Outer cover for the nose and flanks of a robotic mower that lives outdoors. Datum: the lawn under the drive axle; x forward, y left, z up, in mm.

- Rests on four ears of the chassis, top face z 133.5, at (135, ±151) and (345, ±106), each with a 4.8 hole.
- Keeps feet away from a 180 blade circle centred at x 180.
- Clears the deck, which is 165 high at (160, 115) and 161 at (310, 0), and ends at x 383.
- Leaves open from above: the console (x 91 to 239, y ±45) and a rain sensor, 43 x 18, at (118, -103).
- Leaves open at the right: a charging pod, x 149 to 290, z 138 to 171. Dock contacts sweep back to it from the nose, outside y -142 and above z 132.
- Front bumper: 246 wide at z 44, 192 at z 100.
- Drive wheels reach x 102.5.
- Room: x up to 450, 390 wide.
- Takes an 86 N push at the nose.
- 60,000 a year.

Years of sun and a large curved skin point to ASA, injection moulded with a 3 mm wall.

The skirt is 348 mm wide and reaches x 422 above the bumper. That puts it 84 mm outside the blade circle at the sides and 152 mm ahead of it. It ends 44 mm above the lawn and leans in 2 degrees, which is also its draft.

One opening in the top bares console, rain sensor and the deck's right side. Its edges lean 3 degrees, so that the mould halves can shut on each other there. A lip along part of the edge, reaching 6 mm below the outer face, stiffens what the opening weakens. A hollow along the right shoulder lets the dock's contacts pass, and its floor falls outward to shed water.

Four bosses stand on the ears and take 4.2 mm thread-forming screws from below, so no hole goes through the top. An 86 N push shares out to about 22 N a screw. The cut-out for the bumper leaves a 0.6 mm gap.

CAD program (FreeCAD, mm):

```python
"""Shell."""

import math

import FreeCAD as App
import Part
from FreeCAD import Vector

WALL = 2.5
SKIN = 3
COVE = 1.2
DRAFT, SHUT = 1, 3  # the second on edges past which the halves of a mould shut on each other
SEAM = 0.6  # gap between covers
SKIRT_Z, SKIRT_DRAFT, SKIRT_R = 44, 2, 6
SKIRT_LINE = [(90, 174), (180, 174), (260, 173), (310, 168), (355, 153), (392, 123), (413, 85), (421, 42), (424, 0)]
SHOULDER_LINE = [(90, 132), (180, 133), (250, 134), (295, 133), (335, 122), (363, 100), (379, 72), (386, 36), (388, 0)]
CREASE_LOW, CREASE_HIGH = (131, 0.033), (189, 0.078)  # height at x = 0 and fall, of the shoulder's two creases
SHOULDER_BULGE = 3.5
CROWN = [(80, 187), (200, 183), (290, 175), (350, 166), (430, 148)]  # x and height of the top's centre line
CROWN_R = 1400
SCOOP_X, SCOOP_Y, SCOOP_Z, SCOOP_R = 149, -142, 132, 9  # the corner of the hollow that the dock's blades sweep through
SCOOP_FALL, SCOOP_LEAN, SCOOP_BACK = 8, 4, 6
OPENING_Z = 172  # where the opening has this outline; it narrows downward
OPENING = [(60, -190), (121, -190), (122, -170), (127, -153, 4), (134, -146, 3), (152, -146),
           (156, -128), (290, -128), (293, -116, 10), (305, -101, 8), (281, -42, 14),
           (281, 42, 14), (310, 101, 7), (270, 124, 16), (222, 81, 22), (102, 84, 8), (106, 130), (122, 170), (121, 190), (60, 190)]
LIP_DEPTH, LIP_WALL = 6, 2
BADGE, BADGE_DEPTH = [(115, 93, 1.5), (208, 89, 1.5), (211, 108, 1.5), (117, 112, 1.5)], 0.8
SHELL_SCREWS = [(135, -151), (135, 151), (345, -106), (345, 106)]
BUMPER = [(-123, 44), (-113, 44, 1), (-107, 55, 3), (107, 55, 3), (113, 44, 1), (123, 44), (96, 100, 22), (-96, 100, 22)]
RIM_Z, EAR_Z = 138, 131
POD_X = (149, 290)
POD_Z = (RIM_Z, 171)
POD_R = 16
CONTACT_Z = 155
LARGE = (4.2, 8, 3.49, 3.35, 4.8, 8.4)


def tan(degrees):
    return math.tan(math.radians(degrees))


def rectangle(x0, x1, y0, y1, r=0):
    return [(x0, y0, r), (x1, y0, r), (x1, y1, r), (x0, y1, r)]


TOP = App.Placement()
SIDE = App.Placement(Vector(0, 0, 0), App.Rotation(Vector(1, 0, 0), 90))  # outlines in x and z; heights run to the right side
FRONT = App.Placement(Vector(0, 0, 0), App.Rotation(Vector(1, 1, 1), 120))  # outlines in y and z; heights run forward


def outline(corners, inset=0.0, z=0.0):
    """A closed wire of lines and corner arcs, moved inward by inset."""
    spots = [Vector(c[0], c[1], z) for c in corners]
    hand = math.copysign(1, sum(a.cross(b).z for a, b in zip(spots, spots[1:] + spots[:1])))
    bends = []
    for k, corner in enumerate(corners):
        come = (spots[k] - spots[k - 1]).normalize()
        go = (spots[(k + 1) % len(spots)] - spots[k]).normalize()
        turn = math.atan2(come.cross(go).z, come.dot(go))
        tip = spots[k] + Vector(0, 0, hand).cross(come + go) * (inset / (1 + come.dot(go)))
        if len(corner) > 2 and corner[2]:
            r = max(corner[2] - inset * hand * math.copysign(1, turn), 0.3)
            leg = r * math.tan(abs(turn) / 2)
            middle = tip + (go - come).normalize() * (r * (1 / math.cos(turn / 2) - 1))
            bends.append((tip - come * leg, middle, tip + go * leg))
        else:
            bends.append((tip,))
    edges = []
    for bend, following in zip(bends, bends[1:] + bends[:1]):
        if len(bend) > 1:
            edges.append(Part.Arc(*bend).toShape())
        edges.append(Part.makeLine(bend[-1], following[0]))
    return Part.Wire(edges)


def prism(corners, z0, z1, draft=0.0, inset=0.0, on=TOP):
    """An outline extruded from z0 to z1, narrowing on its way by the draft angle."""
    foot = outline(corners, inset, z0)
    if draft:
        solid = Part.makeLoft([foot, outline(corners, inset + abs(z1 - z0) * tan(draft), z1)], True, True)
    else:
        solid = Part.Face(foot).extrude(Vector(0, 0, z1 - z0))
    return solid.transformed(on.toMatrix())


def peg(at, d, z0, z1, draft):
    """A round boss or core pin of diameter d at z0, narrowing toward z1 by the draft angle."""
    return Part.makeCone(d / 2, d / 2 - (z1 - z0) * tan(draft), z1 - z0, Vector(at[0], at[1], z0))


def curve(points, **options):
    line = Part.BSplineCurve()
    line.interpolate(Points=points, **options)
    return line


def nose_wire(half, inset, height, fall=0.0):
    """The flowing outline of the nose, open end closed by a line, in a plane that falls toward the front."""
    line = curve([Vector(x, -y, 0) for x, y in half[:-1]] + [Vector(x, y, 0) for x, y in half[::-1]])
    edge, length = line.toShape(), line.length()
    spots = []
    for k in range(33):
        u = line.parameterAtDistance(length * k / 32, line.FirstParameter)
        p = line.value(u) + Vector(0, 0, inset).cross(edge.tangentAt(u))
        x = half[0][0] if k in (0, 32) else p.x
        spots.append(Vector(x, p.y, height - fall * x))
    flow = curve(spots, Parameters=[float(k) for k in range(33)])
    return Part.Wire([flow.toShape(), Part.makeLine(spots[-1], spots[0])])


def boss(at, screw, tip, root):
    return peg(at, screw[5], tip, root, -0.6)


def pilot(at, screw, mouth, floor):
    return peg(at, screw[3] + 0.1, mouth, floor, 0.6)


def crown(inset=0.0):
    sections = []
    for x, z in CROWN:
        edge, top = 200, z - inset
        left, right = Vector(x, edge, top - edge**2 / (2 * CROWN_R)), Vector(x, -edge, top - edge**2 / (2 * CROWN_R))
        sections.append(Part.Wire([Part.Arc(left, Vector(x, 0, top), right).toShape(),
                                   *Part.makePolygon([right, Vector(x, -edge, 0), Vector(x, edge, 0), left]).Edges]))
    return Part.makeLoft(sections, True, False, False, 8)


def scoop(grown=0.0):
    corners = [(-200, SCOOP_Z - (SCOOP_Y + 200) * tan(SCOOP_FALL)), (SCOOP_Y, SCOOP_Z), (SCOOP_Y + 70 * tan(SCOOP_LEAN), SCOOP_Z + 70), (-200, SCOOP_Z + 70)]
    block = prism(corners, SCOOP_X - 20, 440, inset=-grown, on=FRONT)
    back = [(SCOOP_X - rise * tan(SCOOP_BACK), SCOOP_Z + rise) for rise in (100, -30)]
    block = block.common(prism([*back, (450, SCOOP_Z - 30), (450, SCOOP_Z + 100)], 0, 250, inset=-grown, on=SIDE))
    corner = min(block.Vertexes, key=lambda v: (v.Point - Vector(SCOOP_X, SCOOP_Y, SCOOP_Z)).Length)
    return block.makeFillet(SCOOP_R + grown, [e for e in block.Edges if e.distToShape(corner)[0] < 1e-3])


def shell_body(inset=0.0):
    skirt = skirt_body(inset, SKIRT_Z - 5 * bool(inset), 200)
    lean, sections = (CREASE_LOW[0] - 9 - SKIRT_Z) * tan(SKIRT_DRAFT), []
    for f, across in ((-0.3, 1.08), (0.5, 1.27), (1.3, 1.75)):  # across: the wall, measured level
        half = [(a[0] + (b[0] - a[0]) * f, a[1] + (b[1] - a[1]) * f) for a, b in zip(SKIRT_LINE, SHOULDER_LINE)]
        half[0] = (half[0][0] - 5, half[0][1])
        plane = [a + (b - a) * f for a, b in zip(CREASE_LOW, CREASE_HIGH)]
        sections.append(nose_wire(half, inset * across + lean * (1 - f) - 4 * SHOULDER_BULGE * f * (1 - f), *plane))
    above = Part.makeLoft(sections, True, False, False, 8)
    below = prism([(70, 20), (440, 20), (440, CREASE_LOW[0] - 5 - 440 * CREASE_LOW[1]), (70, CREASE_LOW[0] - 5 - 70 * CREASE_LOW[1])], -200, 200, on=SIDE)
    whole = skirt.common(above.fuse(below)).common(crown(inset))
    hollow = scoop(inset)
    body = whole.cut(hollow)
    if inset != SKIN:
        return body
    # the edges where the hollow breaks through the surface
    rim = []
    for e in body.Edges:
        middle = Part.Vertex(e.valueAt((e.FirstParameter + e.LastParameter) / 2))
        if all(middle.distToShape(s.Shells[0])[0] < 0.01 for s in (whole, hollow)):
            rim.append(e)
    return body.makeFillet(COVE, rim)


def shell_opening():
    return prism(OPENING, 200, SKIRT_Z - 10, SHUT, -(200 - OPENING_Z) * tan(SHUT))


def pod_notch():
    low, high = ((z - CONTACT_Z) * tan(SHUT) for z in (POD_Z[0], 200))
    sides = [(POD_X[0] - low, POD_Z[0], POD_R), (POD_X[1] + low, POD_Z[0], POD_R), (POD_X[1] + high, 200), (POD_X[0] - high, 200)]
    return prism(sides, 120, 150, inset=-1.4, on=SIDE)


def skirt_corners():
    """What rounds the skirt's two tail corners."""
    x = OPENING[1][0] - (OPENING_Z - SKIRT_Z) * tan(SHUT) + 2.7
    return prism([(x - 10, SKIRT_Z - 2), (x + 8, SKIRT_Z - 2), (x + 8, SKIRT_Z - 0.1),
                  (x, SKIRT_Z - 0.1, SKIRT_R), (x - 2.5, SKIRT_Z + 9), (x - 8, SKIRT_Z + 9)], -190, 190, on=SIDE)


def bumper_gap(inset=-SEAM):
    (y0, z0), (y1, z1, r) = BUMPER[5:7]
    y = y0 + 10 * (y0 - y1) / (z1 - z0)
    return prism([(-y, z0 - 10), (y, z0 - 10), (y1, z1, r), (-y1, z1, r)], 360, 440, inset=inset, on=FRONT)


def skirt_body(inset, z0, z1):
    return Part.makeLoft([nose_wire(SKIRT_LINE, inset + (z - SKIRT_Z) * tan(SKIRT_DRAFT), z) for z in (z0, z1)], True, True)


shell = shell_body().cut(shell_body(SKIN))

lip = prism(OPENING, 200, 150, 0.6, inset=-LIP_WALL - 0.4).common(crown(SKIN / 2))
lip = lip.common(prism(rectangle(95, 320, -108, 127), 150, 200, -DRAFT))
shell = shell.fuse(lip.cut(crown(LIP_DEPTH)))

boss_limit, pilot_limit = shell_body(SKIN / 2), shell_body(SKIN + 0.5)
for at in SHELL_SCREWS:
    shell = shell.fuse(boss(at, LARGE, EAR_Z + WALL, 190).common(boss_limit))
for at in SHELL_SCREWS:
    shell = shell.cut(pilot(at, LARGE, EAR_Z, 190).common(pilot_limit))

for tool in (shell_opening(), pod_notch(), bumper_gap(), skirt_corners()):
    shell = shell.cut(tool)
shell = shell.cut(prism(BADGE, 170, 200).cut(crown(BADGE_DEPTH)))

result = shell.removeSplitter()
Part.show(result)
```
